- Visible top housing of a window robot; 50,000 a year, posted by courier. Origin: glass, mid-body; x lengthways, z outward.
- Chassis joint, z 33: two lobes, radius 65 at x ±73, waist half-width 60. Its tongue is 2 high, 1.2 inside the outline.
- Chassis pillars end at z 48: (±119, ±27), (0, ±50); 2.9 mm screws from below.
- Rope eyes: 8.3 diameter, tops z 37, x ±131; 4 mm rope.
- Turret neck: 57.8 diameter, foot z 73; screws on radius 24.4, at 60° and every 90°. A 35.8 motor and its exhaust pass inside.
- Fan collar: 61.6 diameter, top z 69, with foam 3 thick.
- On the centreline: lens window 52 (along y) x 19 x 1.5, x -88; M11 socket, 13 flange, x 76; 13 mm button, x 98.
- Board tops z 62.3; screws (-88, ±43.5), (98, ±12.5).
- Sounder: 12 diameter, (-116, 0, 64.2), tilted 21°.
- Wires under the deck reach z 66.6.

This is the face of the product and it carries many fittings, so I mould it in ABS with a 2 mm skin. The wall leans in by 1.5 mm over its 26 mm height, which is all the draft it needs. The flat deck lies at z 69, with its underside at z 67, just clear of the wires.

At the joint the skin thins to 1.05 mm and laps over the chassis tongue with 0.15 mm of play. Six bosses come down to the pillars, and ten ribs stiffen the long walls at the waist.

Under the window the deck grows to 3 mm, so a rebate of 1.5 leaves a ledge as thick, 2 mm wide, to bond on. The neck stands in a pilot 0.5 mm deep. Inside it the floor is cut away for the air, except for four lugs that take the turret's screws. Its underside, at z 71, squeezes the foam from 3 to 2 mm. A 12 mm notch at each end gives access to the rope hole.

The model, in CadQuery:

```python
"""Shell."""

import math
import cadquery as cq

WALL, INNER_WALL, RIB = 2.0, 1.8, 1.2
DRAFT = 0.6
CORNER_R = 1.1
RIB_ROOT_R = 0.5
BIG_PILOT = 2.3
BIG_CLEAR = 3.2
BIG_BOSS = 6.0
SMALL_PILOT = 1.75
SMALL_BOSS = 4.6
Z_SEAM = 33.0
Z_SHOULDER = 59.0
Z_DECK = 69.0
Z_CEILING = Z_DECK - WALL
LOBE_X, LOBE_R, WAIST = 73.0, 65.0, 60.0  # outline at the seam
LEAN = 1.5  # the wall leans in by this from seam to shoulder
DECK_X, DECK_R, DECK_WAIST = 54.5, 56.5, 55.8
EDGE_R = 1.5
LAP_HEIGHT = 2.0
LAP_SKIN = 1.05
COLLAR_FOOT_R, COLLAR_R, Z_COLLAR, COLLAR_BLEND = 46.5, 43.4, 78.5, 10.5
Z_DISH = 73.0
NOTCH_X, NOTCH_W, Z_NOTCH = 133.0, 12.0, 39.0
ROPE_X, ROPE_D = 131.0, 5.0
EYE_D = 8.6
EYE_SOCKET = 1.8
WINDOW_X, WINDOW_L, WINDOW_W, WINDOW_TIP, WINDOW_T, WINDOW_LEDGE = -88.0, 52.0, 19.0, 3.5, 1.5, 2.0
SOCKET_X, SOCKET_D, SOCKET_THREAD, SOCKET_SUNK = 76.0, 13.0, 11.0, 1.6  # DC-022 socket for a 5.5 x 2.1 barrel plug, M11 x 1
BUTTON_X = 98.0
BUTTON_D = 13.0
SOUND_X, SOUND_PITCH, SOUND_D = -116.0, 4.0, 1.4
Z_PAD_UNDER = Z_CEILING - 1.0  # the deck is thicker under window and socket
Z_PILLAR = 48.0
SHELL_SCREWS = [(x, y * side) for x, y in ((119, 27), (0, 50), (-119, 27)) for side in (1, -1)]
WALL_RIBS = (-30, -15, 15, 30)
NECK_R = 29.0
DRUM_UNDER_R = 35.0
TURRET_SCREW_R = 24.4


def polar(radius, degrees, x=0.0, y=0.0):
    return (x + radius * math.cos(math.radians(degrees)), y + radius * math.sin(math.radians(degrees)))


TURRET_SCREWS = [polar(TURRET_SCREW_R, 60 + 90 * k) for k in range(4)]
Z_SMALL_BOARD, SMALL_BOARD_T = 61.1, 1.2
LAMP_SCREW_Y = 43.5
KEY_SCREW_Y = 12.5
SPEAKER_D = 12.0
Z_SPEAKER = 64.2
SPEAKER_TILT = 21


def level(z, x=0.0):
    return cq.Workplane("XY", origin=(x, 0, z))


def section(*corners):
    """A closed sketch from corners (r, z); a third number is the radius that rounds a corner."""
    points = [corner[:2] for corner in corners]
    sketch = cq.Sketch().polygon(points + points[:1])
    for r, z, radius in (corner for corner in corners if len(corner) == 3):
        sketch = sketch.vertices(cq.NearestToPointSelector((r, z, 0))).fillet(radius).reset()
    return cq.Workplane("XZ").placeSketch(sketch)


def four_arcs(plane, x, y, right, top):
    """A closed outline of four arcs that meet at (+-x, +-y)."""
    return (
        plane.moveTo(x, -y)
        .threePointArc((right, 0), (x, y))
        .threePointArc((0, top), (-x, y))
        .threePointArc((-right, 0), (-x, -y))
        .threePointArc((0, -top), (x, -y))
        .close()
    )


def waisted(centre, radius, waist, z):
    """Two round lobes joined by hollow arcs that are tangent to them."""
    hollow = (centre**2 + waist**2 - radius**2) / (2 * (radius - waist))
    x, y = centre * hollow / (hollow + radius), (hollow + waist) * radius / (hollow + radius)
    return four_arcs(level(z), x, y, centre + radius, waist)


def seam(inset, z):
    return waisted(LOBE_X, LOBE_R - inset, WAIST - inset, z)


def lens(inset, z):
    """The window's outline: two arcs with rounded tips."""
    tip, half, centre = WINDOW_TIP - inset, WINDOW_W / 2 - inset, WINDOW_L / 2 - WINDOW_TIP
    radius = (centre**2 + half**2 - tip**2) / (2 * (half - tip))
    x, y = tip * (radius - half) / (radius - tip), centre * radius / (radius - tip)
    return four_arcs(level(z, WINDOW_X), x, y, half, centre + tip)


def cones(places, r0, r1, z0, height):
    cone = cq.Solid.makeCone(r0, r1, height)
    return level(z0).pushPoints(places).eachpoint(lambda place: cone.moved(place), True)


def drafted(places, d, z_root, z_tip):
    """Round bosses, or cored holes: d across at the root, narrowing toward the tip."""
    height = abs(z_tip - z_root)
    radii = (d / 2, d / 2 - height * math.tan(math.radians(DRAFT)))
    return cones(places, *(radii if z_tip > z_root else radii[::-1]), min(z_root, z_tip), height)


def bore(places, d, z0, z1):
    return level(z0).pushPoints(places).circle(d / 2).extrude(z1 - z0)


def lead_in(places, d, z, size=0.4):
    """A chamfer at the mouth z of holes that run up."""
    return cones(places, d / 2 + size, d / 2 - 0.05, z, size)


def pilot(body, places, z_mouth, z_floor):
    """Cored holes for the tapping screws of the case."""
    return body.cut(drafted(places, BIG_PILOT + 0.1, z_mouth, z_floor)).cut(lead_in(places, BIG_PILOT + 0.1, z_mouth))


def inside_corners(body, z):
    """The edges above z at which faces of a piece meet in a hollow corner, curved ones first."""
    solid, corners = body.solids().val(), []
    for edge in solid.Edges():
        middle = edge.positionAt(0.5)
        if middle.z <= z:
            continue
        faces = edge.ancestors(solid, "Face").Faces()
        if len(faces) != 2:
            continue
        normal, other = [face.normalAt(middle) for face in faces]
        # a step square to the corner's bisector ends in material only if the corner is hollow
        if normal.cross(other).Length > 0.2 and solid.isInside(middle + (normal - other) * 0.01):
            corners.append(edge)
    return sorted(corners, key=lambda edge: (edge.geomType() == "LINE", -edge.Length()))


def both_ends(x, y):
    return [(x, y), (-x, -y)]


def shell_body(inset):
    """The solid shell with its collar, less a skin of that thickness."""
    outlines = [
        seam(inset, Z_SEAM),
        seam(inset + LEAN, Z_SHOULDER - 0.7 * inset),
        waisted(DECK_X + 0.75 * inset, DECK_R - inset, DECK_WAIST - inset, Z_DECK - inset),
    ]
    body = cq.Workplane(obj=cq.Solid.makeLoft([outline.val() for outline in outlines], True))
    body = (
        body.edges()
        .filter(lambda e: e.startPoint().z > Z_SHOULDER - WALL and abs(e.startPoint().z - e.endPoint().z) < 0.1)
        .fillet(CORNER_R if inset else EDGE_R)
    )
    deck, rim, dish = Z_DECK - inset, Z_COLLAR - 1.5 * inset, Z_DISH + 0.5 - 1.25 * inset
    foot, rim_r = COLLAR_FOOT_R - 0.7 * inset, 0.5 if inset else 0.9
    collar = section(
        (0, deck),
        (foot, deck),
        (COLLAR_R - 0.55 * inset, rim, rim_r),
        (COLLAR_R - 2.2, rim, rim_r),
        (DRUM_UNDER_R + 2 + 0.5 * inset, dish, 5),
        (0, dish),
    ).revolve(360, (0, 0, 0), (0, 1, 0))
    return (
        body.union(collar)
        .edges("%CIRCLE")
        .filter(lambda e: abs(e.radius() - foot) < 0.01)
        .fillet(COLLAR_BLEND + inset)
    )


def notches(grown, floor):
    """The rope notch at each end, with a wall and a floor of those thicknesses round it."""
    width = NOTCH_W - 0.5 + 2 * grown
    return (
        level(Z_NOTCH - floor)
        .pushPoints(both_ends(NOTCH_X + NOTCH_W / 2, 0))
        .slot2D(NOTCH_W + width, width)
        .extrude(Z_DECK - Z_NOTCH + floor, taper=-DRAFT)
    )


def make_shell():
    lamp_posts = [(WINDOW_X, side * LAMP_SCREW_Y) for side in (1, -1)]
    key_posts = [(BUTTON_X, side * KEY_SCREW_Y) for side in (1, -1)]
    z_posts = Z_SMALL_BOARD + SMALL_BOARD_T
    mid_skin = shell_body(WALL / 2)

    # screw bosses, ribs at the waist, and the walls of the rope notches
    stiffeners = (
        cq.Workplane(cq.Plane(origin=(0, 0, Z_DECK), xDir=(1, 0, 0), normal=(0, 0, -1)))
        .pushPoints([(x, side * WAIST) for x in WALL_RIBS for side in (1, -1)])
        .slot2D(19, RIB + 0.4, 90)
        .pushPoints([(0, side * (WAIST - 2)) for side in (1, -1)])
        .rect(RIB + 0.4, 13)
        .extrude(Z_DECK - Z_PILLAR - 2, taper=DRAFT)
        .faces("<Z")
        .edges()
        .fillet(0.4)
        .union(drafted(SHELL_SCREWS, BIG_BOSS + 0.3, Z_DECK + 1, Z_PILLAR))
        .union(notches(WALL, WALL + EYE_SOCKET))
        .intersect(mid_skin)
    )

    # the sounder's seat flares, so that it draws
    seat = (
        cq.Workplane("XZ")
        .polyline([
            (0, 0),
            (SPEAKER_D / 2 + 0.1, 0),
            (SPEAKER_D / 2 + 0.65, -1.2),
            (SPEAKER_D, -1.2),
            (SPEAKER_D, -9.2),
            (0, -9.2),
        ])
        .close()
        .revolve(360, (0, 0, 0), (0, 1, 0))
        .rotate((0, 0, 0), (0, 1, 0), -SPEAKER_TILT)
        .translate((SOUND_X, 0, Z_SPEAKER))
    )
    # all else that hangs from the inside of the skin
    fittings = (
        drafted([(SOUND_X, 0)], SPEAKER_D + 3.6, Z_DECK, Z_SPEAKER - 5)
        .cut(seat)
        .union(drafted(lamp_posts + key_posts, SMALL_BOSS, Z_DECK, z_posts))
        .union(drafted([(SOCKET_X, 0)], SOCKET_D + 5, Z_DECK, Z_PAD_UNDER))
        .union(drafted([(BUTTON_X, 0)], BUTTON_D + 4, Z_DECK, Z_PAD_UNDER))
        .union(lens(-WALL, Z_PAD_UNDER).extrude(WALL))
        .cut(bore(lamp_posts + key_posts, SMALL_PILOT, z_posts, Z_DECK - 1.3))
        .cut(drafted([(SOUND_X, 0)], SPEAKER_D - 2, Z_SPEAKER - 3, Z_DECK))
        .intersect(mid_skin)
    )

    shell = (
        shell_body(0)
        .cut(shell_body(WALL))
        .cut(seam(LAP_SKIN, Z_SEAM).extrude(LAP_HEIGHT + 0.2, taper=3))  # lap for the chassis
        .union(stiffeners)
    )
    shell = shell.newObject(inside_corners(shell, Z_NOTCH)).fillet(RIB_ROOT_R)
    shell = shell.union(fittings)
    shell = pilot(shell, [(x, y) for x, y in SHELL_SCREWS if x], Z_PILLAR, Z_SHOULDER + 1.5)
    shell = pilot(shell, [(x, y) for x, y in SHELL_SCREWS if not x], Z_PILLAR, Z_CEILING)
    shell = (
        shell.cut(drafted(both_ends(ROPE_X, 0), EYE_D + 0.2, Z_NOTCH - WALL - EYE_SOCKET, Z_NOTCH - WALL))
        .cut(notches(0, 0))
        .cut(bore(both_ends(ROPE_X, 0), ROPE_D, Z_SEAM, Z_NOTCH))
    )

    # Seat of the turret: a shallow pilot, the well for the fan motor, and four lugs
    lugs = (
        level(Z_DECK)
        .polarArray(NECK_R - 1, 60, 360, len(TURRET_SCREWS))
        .slot2D(2 * (NECK_R - 1 - TURRET_SCREW_R) + BIG_BOSS + 1, BIG_BOSS + 1)
        .extrude(Z_COLLAR - Z_DECK)
    )
    well = level(Z_DECK).circle(NECK_R - INNER_WALL).extrude(Z_COLLAR - Z_DECK).cut(lugs)
    shell = (
        shell.cut(bore([(0, 0)], 2 * NECK_R + 0.1, Z_DISH, Z_COLLAR))
        .cut(well)
        .cut(bore(TURRET_SCREWS, BIG_CLEAR, Z_DECK, Z_COLLAR))
    )

    # Window rebate, socket, button and sound holes
    sound_holes = [(SOUND_X, 0)] + [polar(SOUND_PITCH, 30 + 60 * k, SOUND_X) for k in range(6)]
    return (
        shell.cut(lens(-0.15, Z_DECK - WINDOW_T).extrude(WALL))
        .cut(lens(WINDOW_LEDGE, Z_PAD_UNDER).extrude(WALL))
        .cut(bore([(SOCKET_X, 0)], SOCKET_D + 0.2, Z_DECK - SOCKET_SUNK, Z_DECK))
        .cut(bore([(SOCKET_X, 0)], SOCKET_THREAD + 0.2, Z_PAD_UNDER, Z_DECK))
        .cut(bore([(BUTTON_X, 0)], BUTTON_D + 0.25, Z_PAD_UNDER, Z_DECK))
        .cut(lead_in([(BUTTON_X, 0)], BUTTON_D + 0.25, Z_PAD_UNDER, 0.3))
        .cut(bore(sound_holes, SOUND_D, Z_SPEAKER - 3, Z_DECK))
    )


result = make_shell()
```
